Tubs of grapes hang in belts slung across a rack, and the belts are held by lengthwise rails. Each rail fits between two cross rails, 591.8 mm apart, which are 25.4 mm high with a 6.5 mm slot at mid-height, 2.2 mm lips and a 5 mm key hole. Two belts, 50 mm wide, cross the rail at 168.9 and 422.9 mm from its front end, each with two M6 screws 25 mm apart. The middle rail is loaded from both sides: in a 2 g bump with the trial load, each belt pulls it down with 333 N. Juice, dust and water get on it. There are six in a rack, so twelve a year.

Bending of the middle rail decides the section. Two loads of 333 N, each 0.169 m from an end, give 56 N m. T-slot profile 25.4 mm square has a section modulus of about 1,600 mm³, so the stress is 35 MPa, low for aluminium 6063-T6. I use the same bar for the outer rails, which carry belts on one side only.

It is sawn to 591.8 mm and tapped M6, 20 mm deep, in the core at both ends. The screw heads sit in the cross rails' slots and are tightened through their key holes.

There are no holes along the rail. The belts' screws go into nuts in the slots, so the section stays whole where it is bent most, and the belts can be shifted for another size of tub. The top, 25.4 mm wide with rounded edges, gives each belt a broad seat.

The model, in FreeCAD:

```python
"""Rack side rail, drawn on end: its front end is z = 0, and its top faces +y."""

import FreeCAD as App
import Part
from FreeCAD import Vector

# 10 series
cell, slot, lip, room, shoulder, depth = 25.4, 6.5, 2.2, 14.2, 3.4, 8.2
core, thread, end_screw = 5, 6, 20
J = cell
PROFILE_R = 3
CHASSIS_L = 1244.6
RACK_X = (602, CHASSIS_L)
length = RACK_X[1] - RACK_X[0] - 2 * J
Z = Vector(0, 0, 1)

half = cell / 2
part = Part.makeBox(cell, cell, length, Vector(-half, -half, 0))
corners = [e for e in part.Edges if e.BoundBox.ZLength > length / 2]
part = part.makeFillet(PROFILE_R, corners)

floor = room / 2 - (depth - shoulder)
side = [(1, slot / 2), (-lip, slot / 2), (-lip, room / 2), (-shoulder, room / 2), (-depth, floor)]
outline = side + [(u, -v) for u, v in side[::-1]]
points = [Vector(half + u, v, 0) for u, v in outline]
groove = Part.Face(Part.makePolygon(points + points[:1])).extrude(Z * length)
for angle in (0, 90, 180, 270):
    part = part.cut(groove.rotated(Vector(0, 0, 0), Z, angle))

part = part.cut(Part.makeCylinder(core / 2, length))
for z in (0, length - end_screw):
    part = part.cut(Part.makeCylinder(thread / 2, end_screw, Vector(0, 0, z)))

result = part
Part.show(result)
```
